An air cylinder turns the locking ring of a furnace door by pulling and pushing on a pin. This lug joins the pin to the ring.

The ring's outside is a cylinder of 890 mm radius. With the ring locked, and seen from the front, the pin's axis stands 970 mm above the ring's centre and 45 mm to the left. It runs parallel to the ring's axis. The pin has a plain stub, 24.9 mm in diameter and 20 long, which stands in the lug, and a collar of 38 mm that rests on the lug's front face.

The cylinder's eye is centred on the pin 55 mm in front of that face. It pushes level, across the lug, with up to 3.0 kN at 6 bar, once or twice in a 14-hour cycle. The air is that of an ordinary workshop. Each furnace has two cylinders on opposite sides of the ring, so order 40 lugs a year.

I make the lug from 20 mm plate, as thick as the pin's stub is long, so the stub can be welded at the back. The hole is 25 mm.

The foot is cut to the ring's round with 0.1 mm of fit-up gap and is about 85 mm wide there. The sides taper upward, since the bending moment falls toward the pin. The top ends 30 mm above the pin's axis, leaving 11 mm of plate beyond its collar.

At the foot, the 3.0 kN acts on a lever of 81 mm: 3,000 × 81 / (20 × 85² / 6) = 10 MPa. The eye also stands 65 mm in front of the plate's middle, which twists the foot with about 20 MPa. Both are low for S355, which welds readily to the ring.

Everything lies in one flat outline, so laser cutting finishes all but the hole. In 20 mm plate a laser-cut hole is tapered and varies by some tenths of a millimetre, but the stub has only 0.1 mm of play. So cut the hole at 22 mm and bore it to 25 mm, +0.1/0. The upper corners are rounded to 12 mm.

The part in OpenSCAD (millimetres):

```openscad
// Ring lug.

$fn = 96;

SEAM = 0.1;  // fit-up gap on curved faces that are welded
RING_R = 890;
RING_BORE_R = 852;
CYLINDER_PIVOT = [775, 970];
LUG_X = -45;
PIVOT_PLATE = 20;
PIVOT_STUB = 25;
RING_LUG_FOOT = 90;
RING_LUG_TOP = 70;
RING_LUG_HEAD = 30;
RING_LUG_CORNER = 12;

// The outline of a lug that narrows from its foot to its rounded top.
// The foot's corners are rounded too, but they lie inside the ring and are cut away.
module tapered(foot, low, top, high, corner) {
    offset(r = corner) offset(delta = -corner)
        polygon([
            [-foot / 2, low],
            [foot / 2, low],
            [top / 2, high],
            [-top / 2, high]
        ]);
}

module ring_lug() {
    translate([0, 0, -PIVOT_PLATE])
        linear_extrude(height = PIVOT_PLATE)
            difference() {
                translate([LUG_X, 0])
                    tapered(RING_LUG_FOOT, RING_BORE_R, RING_LUG_TOP,
                            CYLINDER_PIVOT[1] + RING_LUG_HEAD, RING_LUG_CORNER);
                circle(r = RING_R + SEAM, $fn = 1440);
                translate([LUG_X, CYLINDER_PIVOT[1]])
                    circle(d = PIVOT_STUB);
            }
}

ring_lug();
```
